One pin design is to serve three joints on a small crane's main boom: the knuckle and the eyes of two hydraulic cylinders.

In each joint the boom is a fork: two 8 mm cheeks with 35 mm bores, 120 mm over their outsides. Between them sits a cylinder eye 103 mm wide, or the next boom's hub with two bronze bushes. The bushes leave a 40 mm gap at the middle of the joint, and grease must get there.

A 4 mm steel plate, screwed flat to one cheek, holds the pin. Its straight edge lies 11.8 mm from the pin's axis. The pin must neither turn nor slide out. A grease nipple M8 × 1 goes in at that end.

The cylinders load a joint with 102 kN at work, and 133 kN when their valves hold a shock. Outdoor use, rarely greased. 360 a year.

Bending rules here, not shear. With the eye's load spread over 103 mm, 102 kN bends the pin with about 1.5 kN m, which is some 370 MPa at 35 mm. The 133 kN shock gives about 480 MPa. Quenched and tempered 42CrMo4 yields near 750 MPa; plain structural steel would bend.

The pin is turned, then induction-hardened, ground and chromed against wear and rust. It measures 34.94 mm before chroming. At 136 mm long it stands 14 mm out of the fork at the keeper's end and 2 mm at the other.

A slot 4.3 mm wide, milled to 11.5 mm from the axis, takes the keeper's edge. Its flat floor stops turning and its flanks stop sliding.

From the nipple a 7 mm hole runs inward, and a 4 mm cross hole leaves it 42 mm inside the fork's face. That is within the gap between the bushes. Both ends have 1.5 mm chamfers.

CAD program (CadQuery, mm):

```python
"""Boom pin."""

import cadquery as cq

PIN_D, PIN_PLAY, PIN_HEAD, PIN_TAIL, PIN_FLAT = 35, 0.06, 14, 2, 11.5
KEEPER_T = 4
GREASE_D, GREASE_OFFSET = 7, 18
MAIN_W = 120

width = MAIN_W

grease = width / 2 - GREASE_OFFSET

keeper_slot = cq.Workplane("XY", origin=(PIN_FLAT, 0, -KEEPER_T - 0.3)).box(
    PIN_D - PIN_FLAT, 2 * PIN_D, KEEPER_T + 0.3, centered=(False, True, False)
)
cross_hole = cq.Workplane("YZ", origin=(0, 0, grease)).circle(4 / 2).extrude(PIN_D)

result = (
    cq.Workplane("XY", origin=(0, 0, -PIN_HEAD))
    .circle((PIN_D - PIN_PLAY) / 2)
    .extrude(PIN_HEAD + width + PIN_TAIL)
    .edges("%CIRCLE")
    .chamfer(1.5)
    .cut(keeper_slot)
    .faces("<Z")
    .workplane(origin=(0, 0, -PIN_HEAD))
    .cboreHole(GREASE_D, 8, 8, depth=PIN_HEAD + grease + 4)
    .cut(cross_hole)
)
```
